An arm's turntable is turned by an acetal gear of module 2 with 105 teeth, and we need the pinion that drives it from a gearmotor 122 mm off the turntable's axis. Taking the top of the motor's mounting plate as zero, the 12 mm shaft, with a flat 5 mm from its axis, stands up to 18 mm, the gear's teeth lie between 7 and 19 mm, and the turntable's disc, 206 mm across, starts at 19 mm. The turntable gives 36 N m, 50 at peak, and reverses often; some sand gets in. Yearly need: two.

The centre distance fixes the teeth: 122 mm at module 2 is 122 in total, less 105 leaves 17. That's practically the limit for 20 degree teeth without undercut, so no correction is needed.

At 50 N m the gear's teeth see 50 / 0.105 = 476 N. On 11.5 mm of common width the pinion's root carries about 70 MPa. Steel C45, blackened, bears that easily. It also makes the small gear the hard one, since each of its teeth meshes six times for every turn of the table.

The teeth run from 6.5 to 18.5 mm. They stop 0.5 below the disc, because their tips reach right to its edge. Below them a 20 mm hub goes down to 1 mm, so the shaft's flat drives over 17 mm and not just the width of the teeth. The bore is broached right through with its flat, at 0.04 mm of play, and retaining compound fills that so reversals don't hammer it.

CAD program (FreeCAD, mm):

```python
"""Turntable pinion. The top of the motor's mounting plate lies at z = 30 here."""

import math
import FreeCAD as App
import Part
from FreeCAD import Vector

LEAD_IN = 0.4
SLIP = 0.04
BACKLASH = 0.1  # of the module, on each gear


def polar(r, angle):
    return Vector(r * math.cos(math.radians(angle)), r * math.sin(math.radians(angle)), 0)


def flatted(d, flat):
    """The section of a shaft whose flat lies `flat` from the axis, toward +x."""
    y = math.sqrt((d / 2) ** 2 - flat ** 2)
    upper, lower = Vector(flat, y, 0), Vector(flat, -y, 0)
    round_side = Part.Arc(upper, Vector(-d / 2, 0, 0), lower).toShape()
    return Part.Face(Part.Wire([round_side, Part.makeLine(lower, upper)]))


def gear_outline(module, teeth, addendum=1):
    """Involute teeth of 20 degrees, one of them centred on +x."""
    pitch_r, pressure = module * teeth / 2, math.radians(20)
    base, tip, root = pitch_r * math.cos(pressure), pitch_r + addendum * module, pitch_r - 1.25 * module

    def half_tooth(r):
        roll = math.acos(min(base / r, 1))
        return math.degrees((math.pi - 2 * BACKLASH) / 2 / teeth + math.tan(pressure) - pressure - math.tan(roll) + roll)

    foot = max(base, root)
    flank = [foot, (foot + tip) / 2, tip]
    edges = []
    for angle in (360 * k / teeth for k in range(teeth)):
        rising, falling = ([polar(r, angle + side * half_tooth(r)) for r in flank] for side in (-1, 1))
        before, after, next_tooth = (polar(root, angle + turn) for turn in (-half_tooth(foot), half_tooth(foot), 360 / teeth - half_tooth(foot)))
        if foot > root:
            edges.append(Part.makeLine(before, rising[0]))
        edges += [Part.Arc(*rising).toShape(), Part.makeLine(rising[2], falling[2]), Part.Arc(*falling[::-1]).toShape()]
        if foot > root:
            edges.append(Part.makeLine(falling[0], after))
        edges.append(Part.makeLine(after, next_tooth))
    return Part.Face(Part.Wire(edges))


# The gearmotor's flatted shaft
SHAFT_D = 12
SHAFT_FLAT = 5
SOCKET_PILOT = 2 * SHAFT_FLAT - 0.05  # the round hole that the broach starts from

SPACER_H = 16
TUBE_H = 10
PLATFORM_T = 4
PLATFORM_Z = SPACER_H + TUBE_H
PLATFORM_TOP = PLATFORM_Z + PLATFORM_T
SLEW_H = 15
SLEW_TOP = PLATFORM_TOP + SLEW_H
TURN_M = 2
TURN_PINION_TEETH = 17
TURN_GEAR_T = 12
DISC_Z = SLEW_TOP + 4
HUB_D = 20
PINION_Z = PLATFORM_TOP + 1
PINION_TOP = DISC_Z - 0.5
TEETH_Z = PINION_TOP - TURN_GEAR_T

# Teeth and hub
teeth = gear_outline(TURN_M, TURN_PINION_TEETH).extrude(Vector(0, 0, TURN_GEAR_T))
teeth.translate(Vector(0, 0, TEETH_Z))
hub = Part.makeCylinder(HUB_D / 2, TEETH_Z - PINION_Z, Vector(0, 0, PINION_Z))
hub = hub.makeChamfer(LEAD_IN, [e for e in hub.Edges if e.CenterOfMass.z < PINION_Z + 0.01])
pinion = teeth.fuse(hub).removeSplitter()

# The broached bore that takes the gearmotor's flatted shaft
socket = flatted(SHAFT_D + SLIP, SHAFT_FLAT + SLIP / 2).extrude(Vector(0, 0, DISC_Z - PINION_Z))
socket.translate(Vector(0, 0, PINION_Z))

# Lead-ins of the pilot hole, with their seams on the side that the socket removes
pilot_r = SOCKET_PILOT / 2
lead_ins = [
    Part.makeCone(pilot_r + LEAD_IN, pilot_r, LEAD_IN, Vector(0, 0, PINION_Z)),
    Part.makeCone(pilot_r, pilot_r + LEAD_IN, LEAD_IN, Vector(0, 0, PINION_TOP - LEAD_IN)),
]
for cone in lead_ins:
    pinion = pinion.cut(cone.rotated(Vector(0, 0, 0), Vector(0, 0, 1), 180))

result = pinion.cut(socket).removeSplitter()
Part.show(result)
```
